Laboratory motors are lifted on and off a stirrer many times. This half of the connection stays on the stirrer's shaft.

- Datum: top face of the bearing housing. The shaft stands up to +30.5, 9.98 mm in diameter, with a flat 0.5 mm deep and 8 mm long centred at +9.5.
- The motor's sleeve drops on from above. It is made for ten teeth, 25 mm over the tips, with 4.4 mm gaps round-bottomed on 19 mm, from +15 to +33.
- A fixed bearing cover ends at +1.5.
- An M5 x 8 set screw is stocked.
- Torque 0.5 N m, up to 800 rpm.
- Steam at 121 °C, dry in use.
- Needed: 300 a year.

The sleeve fixes the teeth; what remains is how to hold them on a 10 mm shaft. Below the teeth is a collar, 30 mm in diameter and 11 mm high, with a tapped M5 hole at mid-height that meets the shaft's flat. Its 10 mm wall takes the whole 8 mm screw, so nothing sticks out while it turns. The collar starts at +4, 2.5 mm clear of the bearing cover.

The blank is turned from 304 with a 10 mm bore. The ten gaps are then milled along the axis with round bottoms, which suit the cutter and avoid sharp roots. The teeth are 2.8 mm thick at their narrowest. If one carried everything, 500 / 11 = 45 N over 18 × 2.8 mm is 0.9 MPa. Under the gaps, 4.5 mm of wall remains round the bore.

A 1.5 mm chamfer on top of the teeth guides the sleeve on. The part is tumbled and blackened.

The model, in build123d:

```python
"""Coupling. The collar's underside is at z = 0, which is +4 from the top face of the bearing housing."""

from build123d import *

COUPLING_D = 30
COUPLING_BORE = 10
COUPLING_COLLAR = 11
COUPLING_HEIGHT = 29
TEETH = 10
TEETH_D = 25
TEETH_ROOT = 19
TEETH_GAP = 4.4


def turned(*points, mode=Mode.ADD):
    """Revolves an outline of (diameter, z) points about the z axis."""
    corners = [(d / 2, 0, z) for d, z in dict.fromkeys(points)]
    revolve(Face(Wire.make_polygon(corners)), Axis.Z, mode=mode)


def step(d, z0, z1, low=0, high=0):
    """A diameter from z0 to z1, with chamfers at its low and high end."""
    turned((0, z0), (d - 2 * low, z0), (d, z0 + low), (d, z1 - high), (d - 2 * high, z1), (0, z1))


def bore(d, z0, z1, low=0, high=0):
    """A bore from z0 to z1, with chamfers at its mouths."""
    turned((0, z0), (d + 2 * low, z0), (d, z0 + low), (d, z1 - high), (d + 2 * high, z1), (0, z1), mode=Mode.SUBTRACT)


def radial_hole(d, z, reach, angle=0, start=0):
    with Locations(Rot(0, 0, angle) * Pos((start + reach) / 2, 0, z) * Rot(0, 90, 0)):
        Cylinder(d / 2, reach - start, mode=Mode.SUBTRACT)


def make_coupling_blank():
    with BuildPart() as blank:
        step(COUPLING_D, 0, COUPLING_COLLAR, 0.4, 0.4)
        step(TEETH_D, COUPLING_COLLAR, COUPLING_HEIGHT, high=1.5)
        bore(COUPLING_BORE, 0, COUPLING_HEIGHT)
    return blank.part


with BuildPart() as coupling:
    add(make_coupling_blank())
    with BuildSketch(Plane.XY.offset(COUPLING_COLLAR)):
        with PolarLocations(TEETH_ROOT / 2 + TEETH_GAP, TEETH):
            SlotOverall(2 * TEETH_GAP, TEETH_GAP)
    extrude(amount=COUPLING_HEIGHT, mode=Mode.SUBTRACT)
    radial_hole(5, COUPLING_COLLAR / 2, COUPLING_D)

result = coupling.part
```
